Design the outer half of a greased gear case, from which a crank carries a robot's wheel; 60 are needed a year. From the crank's axis (x, y up) and the joint face (z outward), it holds a 15 × 24 × 5 crank bearing at z = 20 to 25, an 8 × 16 × 5 pinion bearing at (19.16, 43.04), z = −1.5 to 3.5, and the end of a 5.98 mm idler pin at (4.07, 25.68), locates in the other half's 29.2 mm round pocket about the crank, and takes M3 screws at (−12.5, 12.5), (21.5, 20) and (9, 66) from the other half. An 8 mm sensor looks down at a 24 mm magnetic ring at z = 15; a 3 mm pin in the crank, 13 mm from its axis and reaching in to z = 26.7, swings through the bottom and must be stopped 2° above the level of that axis on either side, after 184°, with up to 5.5 N m; the crank bearing takes 155 N, and the crank's head turns at z = 31.

The bearings and the idler pin must line up with seats in the other half, so all seats are milled from the inner side in one set-up, in 6061-T6. A 29.16 mm spigot, 1.5 mm long, centres the cover in the 29.2 mm pocket.

The flange over the gears is 9 mm thick. Only round the crank does a nose reach out to 29 mm, which puts the bearing close to the wheel and stays 2 mm clear of the crank's head. The crank bearing is pressed into its seat. The pinion bearing's seat is 16.02 mm and the idler pin's bore 6.02 mm, so both slide in and the case closes by hand.

The stop is a track 3.2 mm wide and 2.5 mm deep in the nose's outer face. At 5.5 N m the pin pushes with 5,500 / 13 = 423 N on 3 × 2.3 mm, or 61 MPa, which the aluminium bears. The sensor's 8.05 mm hole is drilled in a jig, and the cover is anodised.

The model, in build123d:

```python
"""Carrier cover. The crank's axis is Z, as in the brief, but z counts from the robot's middle: the joint face lies at z = 122."""

import math
from build123d import *

CHASSIS_Z = (164, 170)
CRANK_Z = 89
CARRIER_W = 34
CARRIER_OUT = 151
CARRIER_DROP = 4
CARRIER_FACE = 122
COVER_OUT = 131
CARRIER_TOP = CHASSIS_Z[0] - CRANK_Z
CRANK_TEETH, IDLER_TEETH, PINION_TEETH = 26, 26, 20  # module 1
IDLER_WAY, PINION_WAY = 81, 49  # directions from each gear to the next, in degrees from +X
GEAR_Z, GEAR_W = 111, 9
OUTER_BEARING_Z = 142
READER_Z = 137
READER_SEAT = 8.05
IDLER_PIN = 5.98
COVER_SCREWS = [(-12.5, 12.5), (21.5, 20), (9, 66)]
LIFT_OVER = 2  # a crank's stops lie this far beyond its dead centres, so that the robot's weight seats a lowered crank on its stop
LIFT_PIN, LIFT_STOP_R, LIFT_TRACK = (3, 10), 13, (3.2, 2.5)  # a pin in the crank runs in a track of this width and depth
PRESS = 0.016
SLIP = 0.02  # the pinion bearing's seat is this much over the bearing, and the idler pin's bore twice this over the pin
LEAD_IN = 0.3  # chamfer at the mouths of seats and the ends of spigots
CUT = Mode.SUBTRACT


def pad(sketch, a, b, along="Z", mode=Mode.ADD):
    """Extrudes a sketch from a to b along an axis or a plane's normal. Sketches along X are drawn in y and z, along Y in x and z."""
    if along == "Y":
        along, a, b = Plane.XZ, -b, -a
    plane = {"X": Plane.YZ, "Z": Plane.XY}[along] if isinstance(along, str) else along
    return extrude(plane.offset(a) * sketch, amount=b - a, dir=plane.z_dir, mode=mode)


def discs(d, points=((0, 0),)):
    with BuildSketch() as s:
        with Locations(*points):
            Circle(d / 2)
    return s.sketch


def outline(*points):
    """A polygon; a third number rounds that corner."""
    with BuildSketch() as s:
        corners = [p[:2] for p in points]
        area = sum(a[0] * b[1] - a[1] * b[0] for a, b in zip(corners, corners[1:] + corners[:1]))
        Polygon(*(corners if area > 0 else corners[::-1]), align=None)
        for x, y, *r in points:
            if r and r[0]:
                fillet(s.vertices().sort_by_distance((x, y, 0))[0], r[0])
    return s.sketch


def rect(u0, u1, v0, v1, r=0, upper=None):
    """A rectangle with corner radius r, or r below and upper above."""
    upper = r if upper is None else upper
    return outline((u0, v0, r), (u1, v0, r), (u1, v1, upper), (u0, v1, upper))


def spun(profile, mode=Mode.ADD):
    """Revolves a profile of (diameter, z) or (diameter, z, corner radius) about Z."""
    return revolve(Plane.XZ * outline(*[(d / 2, *rest) for d, *rest in profile]), Axis.Z, mode=mode)


def polar(r, angle):
    return r * math.cos(math.radians(angle)), r * math.sin(math.radians(angle))


def facing(point, way, across=None):
    """A place at point whose +Z is way."""
    return Location(Plane(point, x_dir=across, z_dir=way))


def holes(places, d, depth, sink=0):
    """Holes that run down -Z of each place; sink is the diameter of a 90 degree countersink."""
    with Locations(*places):
        Cylinder(d / 2, depth, align=(Align.CENTER, Align.CENTER, Align.MAX), mode=CUT)
        if sink:
            Cone(d / 2, sink / 2, (sink - d) / 2, align=(Align.CENTER, Align.CENTER, Align.MAX), mode=CUT)


def bore_seat(d, mouth, floor, at=(0, 0), along="Z"):
    """A bore along Z or Y from its mouth to its floor, with a lead-in."""
    out = math.copysign(1, mouth - floor)
    place = facing((*at, mouth), (0, 0, out)) if along == "Z" else facing((at[0], mouth, at[1]), (0, out, 0))
    holes([place], d, abs(floor - mouth), sink=d + 2 * LEAD_IN)


def spigot(d, root, end):
    spun([(0, root), (d, root), (d, end + math.copysign(LEAD_IN, root - end)), (d - 2 * LEAD_IN, end), (0, end)])


IDLER_AT = polar((CRANK_TEETH + IDLER_TEETH) / 2, IDLER_WAY)
PINION_AT = tuple(a + b for a, b in zip(IDLER_AT, polar((IDLER_TEETH + PINION_TEETH) / 2, PINION_WAY)))
GEAR_POCKET_D = CRANK_TEETH + 3.2
CARRIER_EDGE = 4
PINION_LAND = (10.5, GEAR_W, GEAR_W + 0.5)
PINION_BEARING_Z = GEAR_Z + PINION_LAND[2]
SPIGOT_L = 1.5
COVER_SPIGOT = GEAR_POCKET_D - 0.04
COVER_BORES = [((24 - PRESS, OUTER_BEARING_Z + 5), (20, CARRIER_OUT)), ((16 + SLIP, PINION_BEARING_Z + 5.3), (12, PINION_BEARING_Z + 5.8))]  # seat and room of crank and pinion: diameter, floor; the pinion's bearing floats in its seat
COVER_ROOM_D, COVER_TAP = 26, 10


def carrier_outline():
    half = CARRIER_W / 2
    case = outline((-half, -CARRIER_DROP), (half, -CARRIER_DROP), (half, 11, 9), (35, 29, 5), (35, CARRIER_TOP, 2), (-half, CARRIER_TOP, 2))
    return discs(CARRIER_W, [(0, -CARRIER_DROP)]) + case


def carrier_nose():
    half = CARRIER_W / 2
    return discs(CARRIER_W, [(0, -CARRIER_DROP)]) + rect(-half, half, -CARRIER_DROP, half, 0, CARRIER_EDGE + 1)


def lift_track():
    """The lower half circle, as long as lets the pin meet its ends at the stops."""
    over = LIFT_OVER - math.degrees((LIFT_TRACK[0] - LIFT_PIN[0]) / 2 / LIFT_STOP_R)
    with BuildSketch() as s:
        SlotArc(CenterArc((0, 0), LIFT_STOP_R, 180 - over, 180 + 2 * over, mode=Mode.PRIVATE), LIFT_TRACK[0])
    return s.sketch


with BuildPart() as p:
    pad(carrier_outline(), CARRIER_FACE, COVER_OUT)
    pad(carrier_nose(), COVER_OUT, CARRIER_OUT)
    spigot(COVER_SPIGOT, CARRIER_FACE, CARRIER_FACE - SPIGOT_L)
    pad(discs(COVER_ROOM_D), CARRIER_FACE - SPIGOT_L, OUTER_BEARING_Z, mode=CUT)
    for (seat, room), mouth, at in zip(COVER_BORES, (OUTER_BEARING_Z, CARRIER_FACE), ((0, 0), PINION_AT)):
        bore_seat(seat[0], mouth, seat[1], at)
        pad(discs(room[0], [at]), seat[1], room[1], mode=CUT)
    bore_seat(IDLER_PIN + 2 * SLIP, CARRIER_FACE, COVER_OUT, IDLER_AT)
    pad(discs(3, COVER_SCREWS), CARRIER_FACE, CARRIER_FACE + COVER_TAP, mode=CUT)
    pad(discs(READER_SEAT, [(0, READER_Z)]), 0, CARRIER_W / 2, "Y", CUT)
    pad(lift_track(), CARRIER_OUT - LIFT_TRACK[1], CARRIER_OUT, mode=CUT)

result = p.part
```
